A small brush arm on a robot swings out 60 degrees by its own spring, with up to 0.12 N m. A motor draws it back in and holds it. If the arm hits furniture it must fold in without turning the motor. This part links the two.

Datum: the arm's pivot axis, z = 0 on top of the three ribs that carry the part.

- The arm's round collar is 28.3 mm across here. A key on it reaches up to z = 4.6. At its foot, 17.3 mm below the datum, the key is 3 mm wide and reaches out to radius 15.2. Its draft leaves 2.7 mm and radius 15.05 at z = 0, and 2.6 mm and radius 15.0 at its top.
- A fixed bracket lies above, at z = 5.
- The steel pinion has 12 teeth, module 0.8, 20 degrees, shifted by +0.3. Its axis is 22.4 mm from the pivot and it covers z = 0.1 to 3.5.
- With the arm in, the key stands 167 degrees clockwise from the pinion, seen from above. The arm swings out anticlockwise.

The motor gives 0.33 N m at the arm, 0.5 at its stop. No grease; some dust. 200,000 a year.

The link has to pull one way only, so I make it a loose ring with a window. One end of the window bears on the key and holds the sprung arm back. When something pushes the arm in, the key runs free through the window for the full 60 degrees and the pinion stands still.

It slides on the collar and meshes with steel, both dry, which suits moulded acetal.

A ring cut open by the window would spread under load. So its rim passes outside the key there, 2 mm thick, from radius 15.5 to 17.5. Elsewhere it is also 2 mm thick.

At 0.5 N m the key presses with about 34 N on a face 0.7 x 4.5 mm, or 11 MPa.

The gear has 44 teeth on the full circle, which gives 3.67:1, but 60 degrees use only about seven. I keep ten and leave the rest of the rim plain. It is 4.6 mm thick, with 0.4 mm of end play under the bracket.

The model, in CadQuery:

```python
"""Swing sector. A closed ring on the arm's collar. The end of its window holds the sprung arm back by the key, so a knock folds the arm in and leaves the gears alone.

The brief's z = 0 lies at z = 44.1 here. With the arm in, the pinion stands 17 degrees anticlockwise from +x."""

import math
import cadquery as cq

THIN = 2.0
COARSE = 0.8
SHIFT = 0.3
BACKLASH = 0.1
BRUSH_SWING = 60
CASE_R = 14.5
SECTOR_Z = 44
BRACKET_Z = 49.1
SECTOR_FOOT = 44.2
SECTOR_TEETH = (-6.5, 3.5)
SEAT_R = 15.2
KEY_ANGLE = -150
KEY_W = 3
KEY_WINDOW_R, SECTOR_BRIDGE = SEAT_R + 0.3, (KEY_ANGLE - BRUSH_SWING - 24, KEY_ANGLE + 20)  # the sector's rim passes outside the key between these angles
HEIGHT = BRACKET_Z - 0.3 - SECTOR_FOOT


def polar(r, angle):
    return r * math.cos(math.radians(angle)), r * math.sin(math.radians(angle))


def foot():
    return cq.Workplane("XY", origin=(0, 0, SECTOR_FOOT))


def disc(r):
    return foot().circle(r).extrude(HEIGHT)


def wedge(a, b):
    points = [(0, 0), *(polar(40, a + (b - a) * k / 3) for k in range(4))]
    return foot().polyline(points).close().extrude(HEIGHT)


def teeth(module, count, span, shift=0.0):
    """Involute spur teeth, 20 degrees, thinned for backlash; tooth 0 points along +x."""
    pressure, pitch = math.radians(20), module * count / 2
    base, root, tip = pitch * math.cos(pressure), pitch - module * (1.25 - shift), pitch + module * (1 + shift)
    involute = lambda a: math.tan(a) - a
    thick = (math.pi / 2 + 2 * shift * math.tan(pressure) - BACKLASH) / count + involute(pressure)
    half = lambda r: math.degrees(thick - involute(math.acos(min(base / r, 1))))
    radii = (base, base + 0.45 * (tip - base), tip)
    profile = foot().moveTo(0, 0)
    for k in range(math.ceil(span[0]), math.ceil(span[1])):
        at = 360 * k / count
        up, down = [polar(r, at - half(r)) for r in radii], [polar(r, at + half(r)) for r in radii[::-1]]
        profile = (
            profile.lineTo(*polar(root, at - half(base)))
            .lineTo(*up[0])
            .threePointArc(up[1], up[2])
            .lineTo(*down[0])
            .threePointArc(down[1], down[2])
            .lineTo(*polar(root, at + half(base)))
        )
    return profile.close().extrude(HEIGHT)


bore_r, rim_r, flank = CASE_R - 0.15, COARSE * (SECTOR_Z / 2 - 1.25 - SHIFT), KEY_W / 2 - 0.1

key_slot = (
    foot()
    .transformed(rotate=(0, 0, KEY_ANGLE))
    .moveTo(20, (flank - 1) / 2)
    .rect(40, flank + 1)
    .extrude(HEIGHT)
)
gap = wedge(KEY_ANGLE - BRUSH_SWING - 9, KEY_ANGLE).union(key_slot)

result = (
    disc(rim_r + 0.02)
    .union(teeth(COARSE, SECTOR_Z, SECTOR_TEETH, -SHIFT))
    .union(disc(KEY_WINDOW_R + THIN).intersect(wedge(*SECTOR_BRIDGE)))
    .cut(disc(bore_r))
    .cut(gap.intersect(disc(KEY_WINDOW_R)))
)
```
